This part holds the glass lid of a swing-top jar: the latch pulls on it in front (−x), and it hinges on the neck behind. Datum: the lid's axis and the lower flank of the groove in its side. Positions apply shut and loaded.

- Groove: root radius 43.75 mm, width 2.8 mm, in a lid of 47.5 mm radius. Its edges are rounded to 1 mm, so the flat flank ends at 46.5 mm radius. The part must snap in and not be dragged out.
- Latch loop: a 2.5 mm crossbar, to be held at x −52.5, 3 mm up, between legs 27.5 mm apart inside. It pulls down with 160 N shut and 250 N at peak, and is swung on and off by hand.
- Hinge: two 2.5 mm pins on one axis, at x 59.5, 21.2 mm down. They point inward and span y ±16.3 to ±7.3. Load 135 N.
- The lid opens by at least 120 degrees and must stay on its pins.
- Glass heights stray, so the part must give springily.
- Brine, vinegar, boiling water; 500,000 a year.

Gripping, hinging and springing all suit one length of 2.5 mm stainless spring wire 301, bent on a CNC wire former.

The open hoop lies on the groove's root, without play, because the loop pulls it sideways as well as down. In front it runs out into a squared tongue, 23.5 mm wide, with 2 mm to the loop's legs on each side. A crook takes the crossbar, and an 8.5 mm lip slopes up beyond it to keep the bar in.

Behind, two arms at y ±12 run out, turn down and end in hooks, 3.1 mm inside, that bear under the pins. Each hook is nipped 45 degrees beyond its half turn, so that it keeps its pin.

Tongue and arms are drawn flexed. The tongue is made turned up by 6 degrees, which adds preload at the latch. At peak each tongue leg carries 125 N × 7.2 mm / 1.53 mm³ ≈ 590 MPa at the glass edge, against 1,300 MPa proof.

The part in FreeCAD (millimetres):

```python
"""Lid ring, drawn shut and loaded.

The origin is on the lid's axis, level with the hoop's centre line: 1.25 mm above the groove's lower flank.
NECK_RING_Z, LID_RING_Z and HINGE_Z are heights above the jar's foot.
"""

import FreeCAD as App
import Part
from FreeCAD import Vector
from math import copysign, cos, radians, sin, sqrt, tan

WIRE, BEND_R, END_CHAMFER = 2.5, 3, 0.3
NECK_RING_Z = 191
HINGE_ROOT_X = 48.5
HINGE_X = 59.5
HINGE_SPLAY = 4
LID_RING_R, LID_RING_Z = 45, 215
TONGUE_ROOT_X, CROOK_X, TONGUE_Y = 47, 52.5, 10.5
LIP_BEND, LIP = 34, 8.5
ARM_ROOT_X, HOOK_Y, HOOK_R, HOOK_LEAN = 48.5, 12, 2.8, 9
HOOK_NIP, HOOK_THROAT, HOOK_END = 45, 36, 3  # nipped beyond the half turn to a round eye that keeps its pin; the tail turns up again
TONGUE_FLEX = -8
HINGE_FLEX = 8
ARM_FLEX = -12
CROOK_RISE = (CROOK_X - TONGUE_ROOT_X) * tan(radians(TONGUE_FLEX)) + BEND_R / cos(radians(TONGUE_FLEX))
HINGE_SLOPE = tan(radians(HINGE_FLEX)) / cos(radians(HINGE_SPLAY))
HINGE_Z = NECK_RING_Z + (HINGE_X - HINGE_ROOT_X) * HINGE_SLOPE


def line(start, end):
    return Part.LineSegment(start, end).toShape()


def backward(edges):
    """Draws a run of lines and arcs from its end to its start."""
    run = []
    for edge in reversed(edges):
        first, last = edge.FirstParameter, edge.LastParameter
        start, middle, end = [edge.valueAt(p) for p in (first, (first + last) / 2, last)]
        if isinstance(edge.Curve, Part.Line):
            run.append(line(end, start))
        else:
            run.append(Part.Arc(end, middle, start).toShape())
    return run


def half_hoop(radius, front_y, rear_y):
    """Draws half a hoop that bends out into a leg at each end, and returns its edges and where the legs start."""
    bends, roots, ends = [], [], []
    for way, y in ((-1, front_y), (1, rear_y)):
        centre = Vector(way * sqrt((radius + BEND_R) ** 2 - (y + BEND_R) ** 2), y + BEND_R, 0)
        to_root = Vector(0, -BEND_R, 0)
        to_end = centre * (-BEND_R / (radius + BEND_R))
        to_middle = (to_root + to_end).normalize() * BEND_R
        roots.append(centre + to_root)
        ends.append(centre + to_end)
        bends.append(Part.Arc(roots[-1], centre + to_middle, ends[-1]).toShape())
    hoop = Part.Arc(ends[0], Vector(0, radius, 0), ends[1]).toShape()
    return [bends[0], hoop, *backward([bends[1]])], roots


def setback(turn):
    """The length that a bend takes off each side of its corner."""
    return BEND_R * tan(radians(abs(turn) / 2))


def end_of(edge):
    """Returns the end point of an edge and the tangent there."""
    return edge.valueAt(edge.LastParameter), edge.tangentAt(edge.LastParameter)


def run_on(edge, length):
    """Draws a line that runs straight on from the end of an edge."""
    start, tangent = end_of(edge)
    return line(start, start + tangent * length)


def curl(edge, turn, radius=BEND_R):
    """Draws an arc that runs on from the end of an edge in an XZ plane and turns by an angle, counterclockwise if positive."""
    start, tangent = end_of(edge)
    spoke = Vector(tangent.z, 0, -tangent.x) * copysign(radius, turn)
    centre = start - spoke
    middle, end = [centre + App.Rotation(Vector(0, -1, 0), angle).multVec(spoke) for angle in (turn / 2, turn)]
    return Part.Arc(start, middle, end).toShape()


def front_leg(root):
    """Draws a leg that flexes at its root and then curls upward."""
    flex = radians(TONGUE_FLEX)
    foot = line(root, Vector(-TONGUE_ROOT_X + setback(TONGUE_FLEX), TONGUE_Y, 0))
    bend = curl(foot, -TONGUE_FLEX)
    crook_start = Vector(-CROOK_X - BEND_R * sin(flex), TONGUE_Y, CROOK_RISE - BEND_R * cos(flex))
    leg = line(end_of(bend)[0], crook_start)
    return [foot, bend, leg, curl(leg, -LIP_BEND)]


def rear_arm(root):
    """Draws an arm that drops to a hook."""
    lean, slope = radians(HOOK_LEAN), tan(radians(ARM_FLEX))
    hook_z = HINGE_Z - LID_RING_Z + HOOK_R - WIRE  # the hook bears under the hinge pin
    start_x, start_z = HINGE_X + HOOK_R * cos(lean), hook_z + HOOK_R * sin(lean)
    reach = (start_x + start_z * tan(lean) - ARM_ROOT_X) / (1 + slope * tan(lean))
    elbow_turn = HOOK_LEAN - 90 - ARM_FLEX
    length = reach / cos(radians(ARM_FLEX)) - setback(ARM_FLEX) - setback(elbow_turn)

    foot = line(root, Vector(ARM_ROOT_X - setback(ARM_FLEX), HOOK_Y, 0))
    bend = curl(foot, ARM_FLEX)
    arm = run_on(bend, length)
    elbow = curl(arm, elbow_turn)
    drop = line(end_of(elbow)[0], Vector(start_x, HOOK_Y, start_z))
    hook = curl(drop, -180, HOOK_R)
    nip = curl(hook, -HOOK_NIP)
    throat = curl(nip, HOOK_THROAT)
    return [foot, bend, arm, elbow, drop, hook, nip, throat, run_on(throat, HOOK_END)]


def front_lip(crook):
    """Draws the lip that joins the front legs of both sides."""
    end, out = end_of(crook)

    def at(reach, y):
        return Vector(end.x, y, end.z) + out * reach

    inset = BEND_R * (1 - sqrt(0.5))  # from the corner's sides to the middle of its bend
    return [
        line(at(0, TONGUE_Y), at(LIP - BEND_R, TONGUE_Y)),
        Part.Arc(at(LIP - BEND_R, TONGUE_Y), at(LIP - inset, TONGUE_Y - inset), at(LIP, TONGUE_Y - BEND_R)).toShape(),
        line(at(LIP, TONGUE_Y - BEND_R), at(LIP, BEND_R - TONGUE_Y)),
        Part.Arc(at(LIP, BEND_R - TONGUE_Y), at(LIP - inset, inset - TONGUE_Y), at(LIP - BEND_R, -TONGUE_Y)).toShape(),
        line(at(LIP - BEND_R, -TONGUE_Y), at(0, -TONGUE_Y)),
    ]


def lid_ring_path():
    """Draws the wire's centre line from one hook's tail to the other's."""
    hoop, (front, rear) = half_hoop(LID_RING_R, TONGUE_Y, HOOK_Y)
    leg = front_leg(front)
    lip = front_lip(leg[-1])
    side = [*backward(leg), *hoop, *rear_arm(rear)]
    other_side = [edge.mirror(Vector(0, 0, 0), Vector(0, 1, 0)) for edge in side]
    return [*backward(side), *lip, *other_side]


path = lid_ring_path()
diameter = WIRE

tip = path[0]
start, normal = tip.valueAt(tip.FirstParameter), tip.tangentAt(tip.FirstParameter)
profile = Part.Wire(Part.Circle(start, normal, diameter / 2).toShape())
ring = Part.Wire(path).makePipeShell([profile], True, False)

end_edges = [edge for face in ring.Faces if isinstance(face.Surface, Part.Plane) for edge in face.Edges]
result = ring.makeChamfer(END_CHAMFER, end_edges)
Part.show(result)
```
